- Ties two discs together at the rim, with a syringe's flange or thumb pad trapped between them. Three clips share the work on each cage of a toy claw.
- Stack: 2 mm disc, 1.5 mm gap, 2 mm disc; 5.5 mm in all.
- Datum: the bottom of a notch in both rims, 2.5 mm deep and 2.2 mm wide. Behind it lie 3.5 mm of wood, then a hole 2.5 mm long and 2.2 mm wide.
- The discs bow when squeezed, by about 1 mm for 5 N at each clip.
- Pull between the discs: up to 25 N at the middle, so about 8.4 N a clip.
- Room above and below the stack: 7 mm.
- A child pushes it on from outside and can take it off again, without tools; it mustn't fall off in play.
- 300,000 a year.

Since the discs already bend, the clip needn't be a spring. It can be a rigid C, laser-cut from 2 mm plywood and standing on edge in the notches, with the outer grain along its jaws.

The throat is 5.3 mm, 0.2 mm less than the stack, so discs of full thickness stay lightly squeezed and don't rattle. If each disc is 0.2 mm too thin, the stack has 0.2 mm of play, but the barbs still catch. Each jaw has a barb 0.4 mm high that drops into the hole behind the 3.5 mm web. Passing the barbs squeezes the stack by 1 mm. A 20° lead-in opens the mouth to 6.2 mm, so the clip starts easily. Pinching the rims together frees it.

The back is 4.5 mm wide and the jaws are 3.6 mm deep. At 8.4 N the back sees 8.4 × 6 = 50 N mm, about 8 MPa with the direct pull. The clip stands 3.5 mm above and below the stack, half the room there is.

The model, in CadQuery:

```python
"""Clip. A C that is pushed over the rims of the two discs until its throat, at x = 0, meets the bottom of their notches and a barb drops into the hole behind each."""

import math
import cadquery as cq

SHEET = 2
SLIP = 0.2  # play between a barb and the web that it catches behind
CLIP_L, CLIP_H, CLIP_BACK, CLIP_R = 11, 12.5, 4.5, 2
CLIP_GRIP = 0.2  # the jaws stand this much closer than the stack that they hold
BARB_H, BARB_LAND, BARB_LEAD = 0.4, 0.4, 20  # on each jaw: height, flat of the crest, degrees of the lead-in
CATCH_WEB = 3.5


class Syringe:
    """A bought disposable syringe to ISO 7886-1. Its origin lies under the finger flange, and the nozzle points along +z."""

    def __init__(self, name, ml, tick_ml, bore, outside, length, flange, pad, ribs, rod, piston, bead):
        self.name = name
        self.ml = ml
        self.tick_ml = tick_ml
        self.bore = bore
        self.outside = outside
        self.length = length  # flange to shoulder
        self.flange = flange  # length, width, thickness
        self.pad = pad  # diameter, thickness
        self.ribs = ribs  # across the plunger's stem
        self.rod = rod  # pad to piston
        self.piston = piston  # height of the rubber
        self.bead = bead  # height of the ring in the barrel's mouth, a detent for the plunger


CLAW = Syringe("disposable syringe 5 mL, Luer slip, plain mouth, flange and thumb pad 1.4 to 1.6 thick, as a water cylinder of 12.4 mm bore", ml=5, tick_ml=0.2,
               bore=12.4, outside=13.6, length=78, flange=(27.6, 16, 1.5), pad=(15.5, 1.5), ribs=11, rod=87.5, piston=6, bead=0)
STACK = 2 * SHEET + CLAW.flange[2]

reach, jaw, catch = CLIP_L - CLIP_BACK, (STACK - CLIP_GRIP) / 2, CATCH_WEB + SLIP
crest = jaw - BARB_H
mouth = crest + (reach - catch - BARB_LAND) * math.tan(math.radians(BARB_LEAD))
edge = [(0, jaw), (-catch, jaw), (-catch, crest), (-catch - BARB_LAND, crest), (-reach, mouth)]
throat = cq.Workplane("XY").polyline(edge + [(x, -y) for x, y in reversed(edge)]).close().extrude(SHEET)
clip = (
    cq.Workplane("XY")
    .moveTo(CLIP_BACK - CLIP_L / 2, 0)
    .rect(CLIP_L, CLIP_H)
    .extrude(SHEET)
    .edges("|Z and >X")
    .fillet(CLIP_R)
    .cut(throat)
)

result = clip
```
